Where a robot's forearm rolls against its elbow housing, a ring on the forearm must carry a dust seal and a 5 mm steel stop pin that ends the travel against the drive's peak of 30 N m. Counting from the forearm's rear face, a 78.85 mm spigot stands out 2 mm, four M3 threads lie evenly spaced on an 88 mm circle, with the pin's place midway between the upper two, and the housing's face, 97 mm across, begins at 7 mm with a groove for the pin, 3.5 mm deep, at a radius of 44 mm. The housing's 74 mm neck passes through the middle, and the 74 × 79 × 4 seal runs on it; 120 rings a year are needed, for a dusty shop.

One bore can do two jobs here. At 79 mm it fits over the forearm's spigot for 2 mm and takes the 4 mm seal behind it, so the ring is 6 mm thick and the seal ends flush. That leaves a 1 mm gap to the turning face. The outside is 97 mm, in line with the housing.

It is turned from 6061-T6 in two chuckings, drilled on the mill and anodised. The four M3 screws are countersunk, since a raised head would rub on the housing.

The pin's hole is reamed 0.02 mm under 5 mm for a press fit, right through the ring. At a radius of 44 mm it has 2 mm of metal on each side. The stop's load is 30 / 0.044 = 680 N, which puts 35 MPa of shear in the pin and 680 / (5 × 6) = 23 MPa of mean pressure in its hole; its overhang adds to that at the edge.

The part in FreeCAD (millimetres):

```python
"""Collar."""

import math

import FreeCAD as App
import Part
from FreeCAD import Vector

CLEARANCE = {2: 2.4, 2.5: 2.9, 3: 3.4, 4: 4.5, 5: 5.5, 6: 6.6, 8: 9, 10: 11}  # ISO 273, medium
SUNK_HEAD = 2.24  # ISO 10642, times the thread
PIN_PRESS = 0.02  # a pressed pin's hole is reamed this much under
DUST_SEAL = (74, 79, 4)
HOUSING = 97
ROLL_STOP = (44, 5)  # radius, pin
COLLAR_T, COLLAR_SCREWS = 6, (88, 4, 45)
EDGE = 0.3


def polar(r, angle):
    return r * math.cos(math.radians(angle)), r * math.sin(math.radians(angle))


def circle(d, count, start=0):
    """Points evenly spaced on a bolt circle."""
    return [polar(d / 2, start + 360 * k / count) for k in range(count)]


def turn(profile):
    """Revolves a section about z."""
    points = [Vector(r, 0, z) for r, z in profile]
    section = Part.Face(Part.makePolygon(points + points[:1]))
    return section.revolve(Vector(0, 0, 0), Vector(0, 0, 1), 360)


def drill(shape, points, d, height):
    return shape.cut([Part.makeCylinder(d / 2, height, Vector(x, y, 0)) for x, y in points])


def flare(shape, points, d, depth, top):
    """A 45 degree mouth on holes that start at the top."""
    return shape.cut([Part.makeCone(d / 2, d / 2 + depth, depth, Vector(x, y, top - depth)) for x, y in points])


def countersink(shape, points, m, top):
    shape = drill(shape, points, CLEARANCE[m], top)
    return flare(shape, points, CLEARANCE[m], (SUNK_HEAD * m - CLEARANCE[m]) / 2, top)


ROLL_STOP_PIN = [(0, ROLL_STOP[0])]
INNER, OUTER = DUST_SEAL[1] / 2, HOUSING / 2
COLLAR_SECTION = [
    (INNER + EDGE, 0),
    (OUTER - EDGE, 0),
    (OUTER, EDGE),
    (OUTER, COLLAR_T - EDGE),
    (OUTER - EDGE, COLLAR_T),
    (INNER + EDGE, COLLAR_T),
    (INNER, COLLAR_T - EDGE),
    (INNER, EDGE),
]

collar = turn(COLLAR_SECTION)
collar = countersink(collar, circle(*COLLAR_SCREWS), 3, COLLAR_T)
collar = drill(collar, ROLL_STOP_PIN, ROLL_STOP[1] - PIN_PRESS, COLLAR_T)

result = collar
Part.show(result)
```
